One storey of a model battleship's tower, threaded with the others on a wooden dowel.
- Datum: the dowel's axis. The dowel is 8 mm across and passes right through.
- Below lies a bridge deck 45.6 mm wide, reaching 27.8 mm ahead of the axis and 24.8 mm behind it. A walkway should show all round.
- Above, 14 mm over that deck, stands a round neck 24 mm across, centred on the dowel. It needs full support.
- The storey has rounded ends, as on the ship.
- It sits more than 200 mm above the keel, so every gram costs stability.
- Outdoors, often wet. Two a year.

High in the ship, weight decides the material: in cedar this level comes to about 4 g. Its outline is constant over the whole height, so a router cuts it from a flat board in one setting, together with the dowel's hole.

The plan is a slot shape, 36 mm long and 29 mm wide with full round ends, and 14 mm high to fill the storey. I set its middle 2 mm ahead of the dowel, because the deck below also reaches further forward. That leaves a walkway of about 8 mm in front and at the sides and 9 mm behind. Centred on the dowel, it would leave 10 mm and 7 mm.

The 24 mm neck still lies wholly on the top face. The hole is 8.1 mm, so the level slides down the dowel with room for glue.

The model, in build123d:

```python
"""Conning level."""

from build123d import *

TOWER_Y, TOWER_DOWEL, DECKLET = 697, 8, 1.5
BRIDGE_DECKS = (198, 212.5, 221.5)
CONNING_Y, CONNING_W, CONNING_TOP = (677, 713), 29, 237


def tier(*levels):
    """A tower level about its dowel, from (face, height) pairs that lie one on the other."""
    with BuildPart() as level:
        z = 0
        for face, height in levels:
            with BuildSketch(Plane.XY.offset(z)):
                add(face)
            extrude(amount=height)
            z += height
        Hole((TOWER_DOWEL + 0.1) / 2)
    return level.part


with BuildSketch() as face:
    with Locations((0, sum(CONNING_Y) / 2 - TOWER_Y)):
        SlotOverall(CONNING_Y[1] - CONNING_Y[0], CONNING_W, rotation=90)

result = tier((face.sketch, CONNING_TOP - BRIDGE_DECKS[-1] - DECKLET))
```
